Inside each rover wheel sits a motor that must not carry the wheel's load. Design the fixed part that holds the motor, carries the wheel's bearings and joins the leg. Datum: the wheel's middle, outboard positive.

- Motor: 32 mm diameter, front face at -31, 85 mm long toward the leg. Pilot 16 x 2 mm, four M3 threads on a 26 mm circle. Its plug reaches 16.2 mm from the axis. A turning coupling starts at -34.8.
- Bearings 50 x 65 x 7, outer faces at -29 and 27. The inner rings stand still. The turning hub ends at 28.5, with a 61.5 mm bore there.
- A felt ring, bore 65.8, seals on this part from 32.5 to 35.5, behind a 69 mm turning bore that runs from there to 37.5.
- Leg: face at 40, 46 mm register 3.5 deep, 40 mm bore, six 4.5 mm holes on a 58 mm circle.

Worst push: 250 N across the axis at the wheel's inboard edge, -37.5. Motor torque: 10 N m. Four a year.

The push bends the sleeve at the leg by 250 N x 77.5 mm = 19 N m. A 50 x 40 mm tube sees under 3 MPa from that, so the bearings and the motor's plug set the sizes, not strength. I turn it from 6061, with both bearing seats and the motor's pilot cut in one chucking so that wheel and motor share an axis.

The 40 mm bore lets the plug pass with 3.8 mm to spare. A 3 mm end wall takes the pilot and four countersunk M3 screws, whose heads stay clear of the coupling.

A 53.5 mm shoulder stops the outboard bearing and a circlip groove holds the inboard one, leaving 3.5 mm of wall. Between the seats the diameter drops to 49.4 mm, so the first bearing slides over easily.

The 68 mm flange gives the felt its running surface, with a 0.5 mm gap to the turning bore outside it. Six M4 threads and a short spigot join the leg.

CAD program (CadQuery, mm):

```python
"""Motor sleeve."""

import cadquery as cq

CLEAR = {3: 3.4}
SUNK = 2.24  # head of an ISO 10642 screw, in diameters
SLIP = 0.04  # comes off every pilot


def turned(points):
    """A ring about Z from its (radius, z) half section."""
    return cq.Workplane("XZ").polyline(points).close().revolve(360, (0, 0, 0), (0, 1, 0))


def relief(d, sunk_d, z0, z1):
    """A shallow relief between two bearing seats, with 2 mm ramps."""
    return [(d / 2, z0), (sunk_d / 2, z0 + 2), (sunk_d / 2, z1 - 2), (d / 2, z1)]


def groove(d, floor_d, z0, z1):
    return [(d / 2, z0), (floor_d / 2, z0), (floor_d / 2, z1), (d / 2, z1)]


BEARING_OUT, BEARING_IN = 27, -29  # far faces of the two bearings
GEARHEAD_Z, SLEEVE_END = -31, -34
LEG_IN = 40
SLEEVE_FLANGE, SLEEVE_PILOT, SLEEVE_BORE, SLEEVE_PCD = 68, 46, 40, 58
MOTOR_PILOT, MOTOR_PCD = 16, 26  # 32 mm gearhead face
PILOT_R = (SLEEVE_PILOT - SLIP) / 2
SLEEVE_OUT = [
    (25 - 0.8, SLEEVE_END),
    (25, SLEEVE_END + 0.8),
    (25, BEARING_OUT),
    (53.5 / 2, BEARING_OUT),
    (53.5 / 2, BEARING_OUT + 2),
    (SLEEVE_FLANGE / 2 - 0.4, BEARING_OUT + 2),
    (SLEEVE_FLANGE / 2, BEARING_OUT + 2.4),
    (SLEEVE_FLANGE / 2, LEG_IN - 0.8),
    (SLEEVE_FLANGE / 2 - 0.8, LEG_IN),
    (PILOT_R, LEG_IN),
    (PILOT_R, LEG_IN + 2.5),
    (PILOT_R - 0.5, LEG_IN + 3),
]
SLEEVE_IN = [
    (MOTOR_PILOT / 2 + 0.3, SLEEVE_END),
    (MOTOR_PILOT / 2, SLEEVE_END + 0.3),
    (MOTOR_PILOT / 2, GEARHEAD_Z),
    (SLEEVE_BORE / 2, GEARHEAD_Z),
    (SLEEVE_BORE / 2, LEG_IN + 2.5),
    (SLEEVE_BORE / 2 + 0.5, LEG_IN + 3),
]
SLEEVE_RELIEF = relief(50, 49.4, BEARING_IN + 9, BEARING_OUT - 9)
SLEEVE_GROOVE = groove(50, 47, BEARING_IN - 2.15, BEARING_IN)  # DIN 471

sleeve = (
    turned(SLEEVE_OUT + SLEEVE_IN[::-1])
    .cut(turned(SLEEVE_RELIEF))
    .cut(turned(SLEEVE_GROOVE))
)

# flange holes
sleeve = (
    sleeve.copyWorkplane(cq.Workplane("XY", origin=(0, 0, LEG_IN)))
    .polarArray(SLEEVE_PCD / 2, 0, 360, 6)
    .hole(4, LEG_IN - BEARING_OUT - 2)
)

# countersunk gearhead screws
sleeve = (
    sleeve.faces("<Z")
    .workplane(origin=(0, 0, SLEEVE_END))
    .polarArray(MOTOR_PCD / 2, 45, 360, 4)
    .cskHole(CLEAR[3], SUNK * 3, 90, GEARHEAD_Z - SLEEVE_END)
)

result = sleeve
```
